Closes a toy's wheel unit. Datum: middle gear's pin (0, 0), y up, z along the axle from the wheel's mid-plane.

- Housing: meets you at z 1.3, on sleeves at (±17.3, 0); keys, shank 3.4, bit 4.9 × 1.8, head 6.0 across, clamp from z 6.5.
- Pins, 2.0, fixed in the housing: (−7.5, 4), (0, 0), (7.65, −2.36), (0, −18.1), ending at z 6.2, 6.2, 6.65, 8.4.
- First pin: spring 3.4 across, 1.2 N, stops at z 4.7.
- Middle gear: hub 4 across to z 2.0.
- Third pin, idler: tooth face z −3.8, hub 4 across to 2.0.
- Fourth pin, wheel: side z 3.3, web −1.2, hub 4.8 across to 3.6. Both hub ends run free.
- Toy's frame above: underside y 12.7, pilot 8 across and 2.6 long at x 0, z 0; ledge 1.65 lower, radius 22.6 to 25.6, taking a 16 wide ear by a 60° turn.

Falls from 1 m. 200,000 a year.

The pins already stand in the housing, so I use them as dowels: the cover slides onto all four with 2.1 mm bores and needs no other location. It is an ABS moulding, parted at its inner face and gated at the lower tip.

The wall is 1.2 mm, with its inner face at z 4.7, which gives the spring its stop and the wheel 1.4 mm of side room. Because the hub ends must run free, the end thrust goes elsewhere. A ring 7.5 mm across reaches past the wheel's hub to its web, and a rib reaches the idler's face, each with 0.15 mm of play.

At the top, a flange ends in one ear for the frame's ledge, and its roof closes round the pilot. Falls bend the wall outward below that flange, so crossed braces, 1.4 thick and 4.6 high, run outside it and join two gussets under the ear.

CAD program (build123d, mm):

```python
"""Gear cover."""

import math
from build123d import *

WALL, THIN_WALL, RIB = 1.4, 1.2, 1.0
DRAFT = 0.7
ROOT_R, RIB_ROOT_R = 0.6, 0.4  # inside corners of walls and bosses, and of ribs
LEAD_IN, LAND = 0.3, 2.5  # a land is the length of a seat that has no draft
TIGHT = 0.05
SLIP = 0.1
RUN = 0.2
END_PLAY, STACK_PLAY = 0.15, 0.3  # at each end of a hub, and where three pieces' lengths add up
FRAME_TOP = 47.2
RING_R = 46.0
KEY_D = 3.4
KEY_HEAD_D = 6.0
KEY_T = 1.8
KEY_BIT_L = 4.9
KEY_SLOT_PLAY = 0.25
FRAME_UNDER = FRAME_TOP - WALL
BAYONET_D = 45.0
PILOT_D = 8.0
EAR_R = 25.4
EAR_W = 16.0
MODULE = 0.5
WORM_WHEEL_TEETH, PINION_TEETH, MIDDLE_TEETH, IDLER_TEETH, WHEEL_TEETH = 20, 10, 24, 22, 48
WORM_D = 5.0
PIN_D = 2.0
PIN_L = 16.0
WHEEL_R = 15.0
WHEEL_WEB = (-2.6, -1.2)
MIDDLE_Z = 33.1  # height of the middle gear's pin above the floor; the wheel's axle lies straight below it
DRUM_X = -9.3
SEAM_X = 1.3
BACK_X = 5.9
BACK_IN = BACK_X - THIN_WALL
LAST_MESH = (-5.4, -3.8)
GEAR_HUB_X = 2.0
PIN_FLOOR = 0.9
GATE_ROOM, HUB_ROOM_D, THRUST_RING_D, THRUST_RIB_L = 0.75, 5.2, 7.5, 4.7  # the gated ends of the wheel's and the idler's hubs run free
CHEEK_TIP_R = 3.8
CHEEK_SHOULDER = (16.4, -5.0)
AXLE_BOSS_D = 5.6
AXLE_RIB_X = -8.5
BOSS_D = 4.4
MIDDLE_BOSS_H = 1.4
IDLER_BOSS_H = 0.95
WORM_BOSS_H = 1.4
CROSS_Y, CROSS_D, CROSS_END_X = 17.3, 7.4, 6.5
NECK_HALF_L, FLANGE_T, GUSSET_H = 15.9, 1.8, 4.6
BRACE_T, BRACE_H, BRACE_AT, BRACE_ANGLE = 1.4, 4.6, 2.0, 20.0  # ribs outside the cheek
CONE_D = BAYONET_D - RUN
SLOPE = math.tan(math.radians(DRAFT))


def apart(teeth, other):
    return MODULE * (teeth + other) / 2


def crossing(a, ra, b, rb):
    """The point ra from a and rb from b, left of the line from a to b."""
    gap = math.dist(a, b)
    turn = math.atan2(b[1] - a[1], b[0] - a[0]) + math.acos((ra**2 + gap**2 - rb**2) / (2 * ra * gap))
    return (a[0] + ra * math.cos(turn), a[1] + ra * math.sin(turn))


WORM_GAP = (WORM_D + MODULE * WORM_WHEEL_TEETH) / 2
MIDDLE_AT, AXLE_AT = (0, 0), (0, WHEEL_R - MIDDLE_Z)
WORM_WHEEL_AT = (-WORM_GAP, math.sqrt(apart(PINION_TEETH, MIDDLE_TEETH) ** 2 - WORM_GAP**2))
IDLER_AT = crossing(MIDDLE_AT, apart(PINION_TEETH, IDLER_TEETH), AXLE_AT, apart(IDLER_TEETH, WHEEL_TEETH))
GEAR_PINS, BOSS_HEIGHTS = [WORM_WHEEL_AT, MIDDLE_AT, IDLER_AT], [WORM_BOSS_H, MIDDLE_BOSS_H, IDLER_BOSS_H]
PINS = [(at, DRUM_X - height + PIN_FLOOR) for at, height in zip(GEAR_PINS, BOSS_HEIGHTS)] + [(AXLE_AT, AXLE_RIB_X + PIN_FLOOR)]  # each with the z of its end in the housing
CROSS_SLEEVES = [(-CROSS_Y, 0), (CROSS_Y, 0)]
NECK_TOP = FRAME_UNDER - MIDDLE_Z


def turned(profile, places=((0, 0),), mode=Mode.ADD):
    """Revolves an outline of (radius, z) about an upright axis at each place."""
    with BuildSketch(Plane.XZ) as section:
        Polygon(*profile, align=None)
    body = revolve(section.sketch, Axis.Z, mode=Mode.PRIVATE)
    with Locations(*places):
        add(body, mode=mode)


def boss(places, d, root, tip, edge=0.0, mode=Mode.ADD, slope=SLOPE):
    """A drafted round from z = root to z = tip, its far edge broken."""
    r, way = d / 2 - abs(tip - root) * slope, math.copysign(1, tip - root)
    end = [(r, tip - way * edge), (r - edge, tip)] if edge else [(r, tip)]
    turned([(0, root), (d / 2, root), *end, (0, tip)], places, mode)


def edges_at(part, *points):
    """The edge nearest to each point (x, y, z), and its twin on -X."""
    return list(dict.fromkeys(part.edges().sort_by_distance((side * x, y, z))[0] for x, y, z in points for side in (-1, 1)))


def footed(features, root, radius=ROOT_R):
    """Walls, ribs or bosses that stand on a plate at z = root, with their roots rounded into it."""
    way = math.copysign(1, features.center().Z - root)
    with BuildPart() as part:
        add(features)
        with Locations((0, 0, root - way * WALL / 2)):
            plate = Box(4 * RING_R, 4 * RING_R, WALL)
        roots = part.edges().filter_by_position(Axis.Z, root - TIGHT, root + TIGHT)
        fillet(roots.filter_by(lambda edge: math.hypot(edge.center().X, edge.center().Y) < RING_R), radius)
        add(plate, mode=Mode.SUBTRACT)
    return part.part


def footed_boss(places, d, root, tip, edge=0.0, plate=None):
    """A boss with a rounded root. Where it overhangs its plate, the rounding ends at that outline."""
    with BuildPart() as one:
        boss([(0, 0)], d, root, tip, edge)
    with BuildPart() as bosses:
        with Locations(*places):
            add(footed(one.part, root))
        if plate:
            with BuildSketch(Plane.XY.offset(root)):
                add(plate)
                with Locations(*places):
                    Circle(d / 2)
            extrude(amount=2 * (tip - root), mode=Mode.INTERSECT)
    return bosses.part


def bore(places, d, mouth, floor, land=None):
    """A hole with a lead-in at its mouth. With a land it has its size for that length only, and opens with draft beyond."""
    way = math.copysign(1, floor - mouth)
    start = mouth + way * LEAD_IN
    end = [(d / 2, start + way * land), (d / 2 + (abs(floor - start) - land) * SLOPE, floor)] if land else [(d / 2, floor)]
    turned([(0, mouth), (d / 2 + LEAD_IN, mouth), (d / 2, start), *end, (0, floor)], places, Mode.SUBTRACT)


def block(places, width, length, root, tip, mode=Mode.ADD):
    """A drafted rib or pocket from z = root to z = tip."""
    with BuildSketch(Plane.XY.offset(root)) as plan:
        with Locations(*places):
            Rectangle(width, length)
    extrude(plan.sketch, abs(tip - root), dir=(0, 0, math.copysign(1, tip - root)), taper=DRAFT, mode=mode)


def keyhole(places, mouth, waist, floor, turn):
    """A way for a key: a bore that guides its shank at the waist and is drafted from there, with a slot at the angle turn for its bit."""
    r = (KEY_D + SLIP) / 2
    high, low = min(waist + LAND / 2, mouth - LEAD_IN), max(waist - LAND / 2, floor)
    mouth_r, floor_r = r + (mouth - LEAD_IN - high) * SLOPE, r + (low - floor) * SLOPE
    profile = [(0, mouth), (mouth_r + LEAD_IN, mouth), (mouth_r, mouth - LEAD_IN), (r, high), (r, low), (floor_r, floor), (0, floor)]
    turned(list(dict.fromkeys(profile)), places, Mode.SUBTRACT)
    for end in {mouth, floor} - {waist}:
        play = KEY_SLOT_PLAY + 2 * abs(end - waist) * SLOPE
        with BuildSketch(Plane.XY.offset(end)) as slots:
            with Locations(*places):
                SlotOverall(KEY_BIT_L + play, KEY_T + play, rotation=turn)
        extrude(slots.sketch, abs(end - waist), dir=(0, 0, waist - end), taper=DRAFT, mode=Mode.SUBTRACT)


def foot_outline(radius):
    """A round with the bayonet's two ears, on X."""
    with BuildSketch() as plan:
        root = EAR_W / 2 + EAR_R * SLOPE
        Polygon((0, -root), (EAR_R, -EAR_W / 2), (EAR_R, EAR_W / 2), (0, root), (-EAR_R, EAR_W / 2), (-EAR_R, -EAR_W / 2), align=None)
        Circle(EAR_R, mode=Mode.INTERSECT)
        Circle(radius)
    return plan.sketch


def cheek_outline():
    with BuildSketch() as plan:
        with BuildLine():
            x, y = CHEEK_SHOULDER
            tip = CenterArc(AXLE_AT, CHEEK_TIP_R, 220, 100)
            Polyline(tip @ 1, (x, y), (x, 0), (NECK_HALF_L, 0), (NECK_HALF_L, NECK_TOP), (-NECK_HALF_L, NECK_TOP), (-NECK_HALF_L, 0), (-x, 0), (-x, y), tip @ 0)
        make_face()
    return plan.sketch


def gussets(outer, gusset_y, thick):
    """Two gussets outside a cheek, rounded into the flange above them"""
    reach = math.copysign(math.sqrt((CONE_D / 2 - RIB) ** 2 - gusset_y**2), outer)
    with BuildPart() as part:
        block([(0, NECK_TOP - FLANGE_T / 2)], 2 * (gusset_y + thick), FLANGE_T, outer, reach)
        block([(side * gusset_y, NECK_TOP - (FLANGE_T + GUSSET_H) / 2) for side in (-1, 1)], thick, FLANGE_T + GUSSET_H, outer, reach)
        fillet(edges_at(part, *[(gusset_y + side * thick / 2, NECK_TOP - FLANGE_T, (outer + reach) / 2) for side in (-1, 1)]), RIB_ROOT_R)
        with BuildSketch(Plane.ZY):
            Polygon((outer, NECK_TOP - FLANGE_T - GUSSET_H), (reach, NECK_TOP - FLANGE_T), (reach, NECK_TOP - RIB), (outer, NECK_TOP - RIB), align=None)
        extrude(amount=NECK_HALF_L, both=True, mode=Mode.INTERSECT)
    return part.part


def neck(inner, outer):
    """Inside a cheek, the gear room's walls and its roof, which closes round the frame's pilot; outside it, a flange that ends in an ear of the bayonet"""
    way, level = math.copysign(1, outer), [(0, NECK_TOP - FLANGE_T / 2)]
    top_view = Plane((0, NECK_TOP, 0), x_dir=(0, 0, 1), z_dir=(0, -1, 0))
    with BuildPart() as part:
        block(level, 2 * NECK_HALF_L, FLANGE_T, outer, way * EAR_R)
        extrude(top_view * foot_outline(CONE_D / 2 - RUN), NECK_TOP, dir=top_view.z_dir, mode=Mode.INTERSECT)
        block(level, 2 * NECK_HALF_L, FLANGE_T, inner, SEAM_X)
        block([(side * (NECK_HALF_L - THIN_WALL / 2), NECK_TOP / 2) for side in (-1, 1)], THIN_WALL, NECK_TOP, inner, SEAM_X)
        for grown, depth, taper in ((0, FLANGE_T, 0), (LEAD_IN, LEAD_IN, 45)):
            with BuildSketch(top_view):
                Circle((PILOT_D + SLIP) / 2 + grown)
                if way < 0:
                    Rectangle(PILOT_D, PILOT_D + SLIP + 2 * grown, align=(Align.MIN, Align.CENTER))
            extrude(amount=depth, dir=top_view.z_dir, taper=taper, mode=Mode.SUBTRACT)
    return part.part


def room_corners(inner):
    """A point on each inside corner of the gear room's +X side: wall to cheek, wall to roof, and roof to cheek."""
    wall, roof = NECK_HALF_L - THIN_WALL, NECK_TOP - FLANGE_T
    return [(wall, roof / 2, inner), (wall, roof, (inner + SEAM_X) / 2), (wall - WALL, roof, inner)]


low, high = AXLE_AT[1], NECK_TOP - RIB
web, idler_face, idler_seat = WHEEL_WEB[1] + END_PLAY, LAST_MESH[1] + END_PLAY, GEAR_HUB_X + GATE_ROOM
with BuildPart() as braces:
    block([(0, side * BRACE_AT) for side in (-1, 1)], 2 * CROSS_Y - KEY_HEAD_D, BRACE_T, BACK_X, BACK_X + BRACE_H)
    block([(side * BRACE_AT, (low + high) / 2) for side in (-1, 1)], BRACE_T, high - low, BACK_X, BACK_X + BRACE_H)
    fillet(braces.edges(Select.NEW).filter_by(lambda edge: edge.bounding_box().size.Z > RIB), ROOT_R)
with BuildPart() as thrust_rib:
    block([(IDLER_AT[0], IDLER_AT[1] + THRUST_RIB_L / 2)], WALL, THRUST_RIB_L, BACK_IN, idler_face)
with BuildPart() as cheek:
    extrude(Plane.XY.offset(BACK_IN) * cheek_outline(), THIN_WALL, dir=(0, 0, 1))
    add(neck(BACK_IN, BACK_X))
    fillet(edges_at(cheek, *room_corners(BACK_IN), (0, NECK_TOP - FLANGE_T, BACK_X)), ROOT_R)
with BuildPart() as part:
    add(footed(braces.part, BACK_X, RIB_ROOT_R))
    with BuildSketch(Plane.XZ):
        with Locations((0, BACK_X)):
            Trapezoid(2 * CROSS_Y, BRACE_H, BRACE_ANGLE, align=(Align.CENTER, Align.MIN))
    extrude(amount=-low, both=True, mode=Mode.INTERSECT)
    add(cheek.part)
    add(gussets(BACK_X, BRACE_AT, BRACE_T))
    add(footed_boss(CROSS_SLEEVES, CROSS_D, BACK_IN, SEAM_X, SLIP, cheek_outline()))
    boss(CROSS_SLEEVES, CROSS_D, BACK_IN, CROSS_END_X, RUN)
    # The wheel bears with its web on a ring round its hub, and the idler with its face on a rib
    add(footed_boss([AXLE_AT], THRUST_RING_D, BACK_IN, web, plate=cheek_outline()))
    add(footed(thrust_rib.part, BACK_IN, RIB_ROOT_R))
    for at, tip, floor in ((AXLE_AT, web, BACK_IN), (IDLER_AT, idler_face, idler_seat)):
        boss([at], HUB_ROOM_D, tip, floor, LEAD_IN, Mode.SUBTRACT)
    # Seats that slide onto the pins, which are the cover's dowels; the clutch spring bears on the cheek
    for (at, end), face in zip(PINS, (BACK_IN, GEAR_HUB_X + END_PLAY, idler_seat, BACK_IN)):
        floor = end + PIN_L + STACK_PLAY
        boss([at], AXLE_BOSS_D if at == AXLE_AT else BOSS_D, BACK_X, floor + PIN_FLOOR, SLIP)
        if face < BACK_IN:
            add(footed_boss([at], BOSS_D, BACK_IN, face))
        bore([at], PIN_D + SLIP, face, floor)
    keyhole(CROSS_SLEEVES, CROSS_END_X, BACK_IN, SEAM_X, 0)

result = part.part
```
